A robot vacuum's dust bin has a side port through which a dock sucks it empty; at all other times this part keeps the dirt in. The port is 12.5 mm wide and 31 mm high, with 3 mm corners, in a flat wall 1.8 mm thick. Seen from inside and measured from the port's front edge, the wall is flat for 24.5 mm forward; just behind the port it curves into the bin's corner. The dock's suction, 1 kPa or more at the port, has to open the part outward by about 70° with no other drive, and it must fall shut again. It works among grit and hair and is rinsed with the bin. Yearly quantity: 200,000.

A flap that is its own hinge has no pin for hair to wrap round. I cut it from 0.8 mm EPDM sheet, which stands rinsing and springs back flat. A steel-rule die is enough for a plain outline.

It must swing outward through the port, so its free part is smaller than the port: 0.3 mm clear at top, bottom and rear. The fine gap lets a little air by but holds back lint. At the front, the sheet runs 8 mm past the port's edge, as a strip to bond to the wall. That makes it 20.2 × 30.4 mm over all, with 3 mm corners on the strip and 2.7 mm on the free part.

The thickness follows from the suction. Taking rubber at 5 MPa, about 0.9 kPa bends the 12.2 mm free length through 70°. At 1.6 mm it would need eight times that and stay nearly shut.

The bonding strip is only 25 mm high and meets the free part in 2.7 mm rounds, which follow the port's corners 0.3 mm inside them. A flap 30.4 mm high right up to the port's front edge would lap the 3 mm rounds of the two front corners for the first 1.7 mm and catch on them. If it folded only behind them, 10.5 mm would be left free and 70° would take about 1.35 kPa, more than the 1 kPa it can count on.

The part in CadQuery (millimetres):

```python
"""Bin flap. Bonded inside the bin along its front edge; it keeps the dirt in until the dock draws it out through the side port.

x runs to the rear and y up; the port's front edge is at x = 43.5 and its lower edge at y = 25. The face at z = 0.8 lies on the wall."""

import cadquery as cq

PLAY = 0.3
SIDE_PORT = (43.5, 56, 25, 56)
PORT_R = 3  # the port's corners
BIN_FLAP_T = 0.8


def rect(x0, x1, y0, y1, r):
    return (
        cq.Workplane("XY", origin=((x0 + x1) / 2, (y0 + y1) / 2, 0))
        .rect(x1 - x0, y1 - y0)
        .extrude(BIN_FLAP_T)
        .edges("|Z")
        .fillet(r)
    )


# The bonding strip, no higher than the straight of the port's front edge, and the free part, which clears the port's corners
strip = rect(SIDE_PORT[0] - 8, SIDE_PORT[1] - PORT_R, SIDE_PORT[2] + PORT_R, SIDE_PORT[3] - PORT_R, 3)
free_part = rect(SIDE_PORT[0] + PLAY, SIDE_PORT[1] - PLAY, SIDE_PORT[2] + PLAY, SIDE_PORT[3] - PLAY, PORT_R - PLAY)

result = strip.union(free_part)
```
